A lift carriage runs on rollers in upright steel channels, and the rollers leave it free to shift sideways. Design the pad that limits this.

The pad sits on the carriage's side plate, over an M8 thread, and faces the zinc-plated floor of the channel 32 mm away. Leave 1 mm of play. The channel is 48 wide inside with 5 mm corner radii. A roller of 47 diameter runs in the same channel, its centre 41 from the pad's. The channel's legs end 6 mm from the side plate. The plate carries two pads, one 238 above the other, and reaches 221 above the upper one's centre. When a stack stands off centre the pad is pressed on with up to 850 N while it slides up to 300 mm at 30 mm/s, dry and in wood dust. It must be replaceable, and no metal may touch the channel before the pad is well worn. 1200 a year.

Dry sliding on zinc-plated steel in dust calls for a plastic that needs no grease, so the pad is acetal, turned from rod. It is 31 long, which leaves the 1 mm of play.

At 30 diameter it stays on the flat 38 mm of the channel's floor and passes the roller by 2.5 mm. The outer rim has a 2 mm chamfer, so that it rides over dirt and does not dig in.

A shoulder screw holds it: 10 mm shoulder, 20 long, seated on the side plate. The pad's seat is 19.8 from its back, so the screw never squeezes the plastic. The 17 mm counterbore sinks the 7 mm head 4 mm below the face, which is the wear available before the screw touches.

Not all of that wear can be used. A stack off centre rocks the carriage onto the upper pad at one side and the lower pad at the other, about a point midway between their heights. Once both are worn by 1.1 mm, the side plate's top edge moves 2.1 × 340 / 119 = 6.0 mm and meets the channel's legs. So the pads must be changed at 1 mm of wear, when the screw's head lies 3 mm below the face.

The ring that is left, 26 outside and 17 inside, has 304 mm²: 850 N gives 2.8 MPa, low for acetal.

The part in build123d (millimetres):

```python
"""Side pad. Bears on the floor of a guide channel and takes the carriage's sideways play."""

from build123d import *

PLATE_T = 8
FINGER_X = 250
FINGER_T = 20
SIDE_PLAY = 1
SLIDE_LIP = (3, 5)  # thickness and height of the lips on the slides that guide the carriage's lifting fingers
SLIDE_T = FINGER_T + 2 * (SIDE_PLAY + SLIDE_LIP[0])
SIDE_X = FINGER_X + SLIDE_T / 2  # inner face of a side plate
SIDE_OUT = SIDE_X + PLATE_T
WEB_X = SIDE_OUT + 32  # floor of a guide channel
PAD_D = 30
PAD_PLAY = 1
PAD_HOLE = 10.2
PAD_BORE = 17
PAD_EDGE = 2
PAD_SHOULDER = 20  # ISO 7379: the screw seats on the side plate, and leaves the pad unsqueezed
PAD_SEAT = PAD_SHOULDER - 0.2
PAD_L = WEB_X - SIDE_OUT - PAD_PLAY
UP = (Align.CENTER, Align.CENTER, Align.MIN)

with BuildPart() as pad:
    Cylinder(PAD_D / 2, PAD_L, align=UP)
    chamfer(pad.edges().group_by(Axis.Z)[-1], PAD_EDGE)
    with Locations((0, 0, PAD_L)):
        CounterBoreHole(PAD_HOLE / 2, PAD_BORE / 2, PAD_L - PAD_SEAT)

result = pad.part
```
